A ring round the propeller of a small underwater thruster, which pushes both ahead and astern.

- Datum: the ring's front rim and the propeller's axis.
- The propeller is 119 mm across. Its tips sweep from about 9 to 26 mm behind the front rim. A small, even tip gap matters, but the pod may move a few tenths of a millimetre under thrust.
- The ring stands on a plate whose deck lies 64 mm from the axis; the plate can be sunk by up to 2 mm to seat it.
- Two M4 screws come up through the plate, 11 and 33 mm behind the front rim. Nothing may stick into the bore.
- It meets sand, weed, salt water and knocks.
- Yearly need: 300.

A 122 mm throat leaves 1.5 mm round the propeller, enough for the pod's movement. The throat runs straight past the tips' whole sweep. From there the bore opens over the last 7 mm to 124 mm at each rim, the same at both ends because water enters from either side. The rims are rounded at 1.2 mm.

I make the wall 4 mm at the throat, so the two M4 screws get one diameter of thread without a boss on the outside. That gives 130 mm outside, which sinks 1 mm into the plate and is located by it. The ring is 44 mm long.

It is turned from 6061-T6 tube, which wastes far less than solid bar, and only the rear rim needs a second chucking. The screw holes are tapped in a jig, and the ring is anodised against salt water.

The model, in CadQuery:

```python
"""Duct."""

import cadquery as cq

DUCT_D, DUCT_RIM, DUCT_L, DUCT_ROUND = 130, 3, 44, 1.2
DUCT_WALL, DUCT_FLARE, DUCT_BLEND = 4, 7, 20  # the bore flares to both rims; the wall between gives the screws one diameter of thread
DUCT_M, DUCT_SCREW_PITCH = 4, 22
DUCT_SCREWS = [(-DUCT_L - DUCT_SCREW_PITCH) / 2, (-DUCT_L + DUCT_SCREW_PITCH) / 2]


def duct_section():
    outer, rim, throat = DUCT_D / 2, DUCT_D / 2 - DUCT_RIM, DUCT_D / 2 - DUCT_WALL
    return (
        cq.Sketch()
        .polygon([(0, rim), (0, outer), (-DUCT_L, outer), (-DUCT_L, rim), (DUCT_FLARE - DUCT_L, throat), (-DUCT_FLARE, throat), (0, rim)])
        .vertices("not <Y")
        .fillet(DUCT_ROUND)
        .reset()
        .vertices("<Y")
        .fillet(DUCT_BLEND)
        .reset()
    )


screws = (
    cq.Workplane("XY", origin=(0, 0, -DUCT_D / 2))
    .pushPoints([(x, 0) for x in DUCT_SCREWS])
    .circle(DUCT_M / 2)
    .extrude(2 * DUCT_WALL)
)

duct = (
    cq.Workplane("XY")
    .placeSketch(duct_section())
    .revolve(360, (0, 0, 0), (1, 0, 0))
    .cut(screws)
)

result = duct
```
